- Job: a seat inside each side plate of a driverless forklift's chassis, for the foot of a post that carries the control box and part of the roof.
- Datum: the side plate's inner face and top edge, and the post's centre line. The seat is level with the top edge.
- Side plate: 20 mm weldable structural steel. It ends 40 mm behind the post's centre line.
- Post foot: 12 mm thick, 80 mm wide, reaching 81 mm inward. It has two 11 mm holes, 22 mm either side of the centre line and 59 mm inward, for M10 x 30 screws put in from above. Nobody can hold a nut below.
- Cables rise at a slant from inside the truck, through a 50 mm wide notch in the side plate, into the post. Keep that width clear for 25 mm inward.
- Load: 1 kN downward at the screws, knocks included.
- 400 a year.

The shelf has to hold two screws without nuts and leave the cables a way past. I cut it from 20 mm S355 plate by laser and weld it to the side plate, which is of the same kind and thickness.

The M10 screws pass 12 mm of foot and enter 18 mm, so 20 mm of plate gives them full thread and the holes are simply tapped through.

The outline is 120 mm wide and 81 mm deep, as deep as the foot reaches and 20 mm wider on each side. A notch 50 mm wide and 34 mm deep, with 8 mm inner corners, opens toward the side plate for the cables. That leaves two legs, each 35 mm wide. The front one is welded on over its whole width, the rear one over only 15 mm, because the side plate ends there. Together they carry 1 kN × 59 mm. If the rear one takes half of that, 0.5 kN × 59 mm over 15 × 20² / 6 = 1,000 mm³ is 30 MPa, so the notch costs nothing that matters.

The model, in build123d:

```python
"""Post shelf. The post's axis is at x = 0, y = 0, and y points out of the truck; the side plate's inner face lies at y = -4 and its top edge at z = 20."""

import math
from functools import cache
from build123d import *

SIDE = 420
SKIN_T = 5
FRAME_T = 20
FRAME_OUT = SIDE - SKIN_T
FRAME_IN = FRAME_OUT - FRAME_T
POST = (80, 30)
POST_OUT = 414
POST_BOLT = (22, -63)
POST_Y = POST_OUT - POST[1] / 2
SIDES = (-1, 1)
CUT = Mode.SUBTRACT


def outline(*corners):
    """A closed outline; a third number rounds that corner."""
    spots, ends = [Vector(c[0], c[1]) for c in corners], []
    for k, c in enumerate(corners):
        here = spots[k]
        back, on = (spots[k - 1] - here).normalized(), (spots[(k + 1) % len(spots)] - here).normalized()
        if len(c) > 2 and c[2]:
            half = math.acos(back.dot(on)) / 2
            leg = c[2] / math.tan(half)
            ends.append((here + back * leg, here + (back + on).normalized() * (c[2] / math.sin(half) - c[2]), here + on * leg))
        else:
            ends.append((here,))
    edges = []
    for this, following in zip(ends, ends[1:] + ends[:1]):
        if len(this) == 3:
            edges.append(Edge.make_three_point_arc(*this))
        if (this[-1] - following[0]).length > 1e-6:
            edges.append(Edge.make_line(this[-1], following[0]))
    face = Face(Wire(edges))
    return face if face.normal_at().Z > 0 else -face


def twin(*corners):
    """The corners of an outline that is symmetric about its upright axis, from those of its right half."""
    return [*corners, *[(-c[0], *c[1:]) for c in reversed(corners)]]


def holes(d, spots):
    """Round holes in the sketch that is open."""
    with Locations(*spots):
        Circle(d / 2, mode=CUT)


POST_BOLTS = [(s * POST_BOLT[0], POST_BOLT[1]) for s in SIDES]


@cache
def make_post_shelf():
    with BuildPart() as shelf:
        with BuildSketch():
            add(outline(*twin((25, -38, 8), (25, FRAME_IN - POST_Y), (60, FRAME_IN - POST_Y), (60, -85, 10))))  # the notch is the cables' way
            holes(10, POST_BOLTS)
        extrude(amount=FRAME_T)
    return shelf.part


result = make_post_shelf()
```
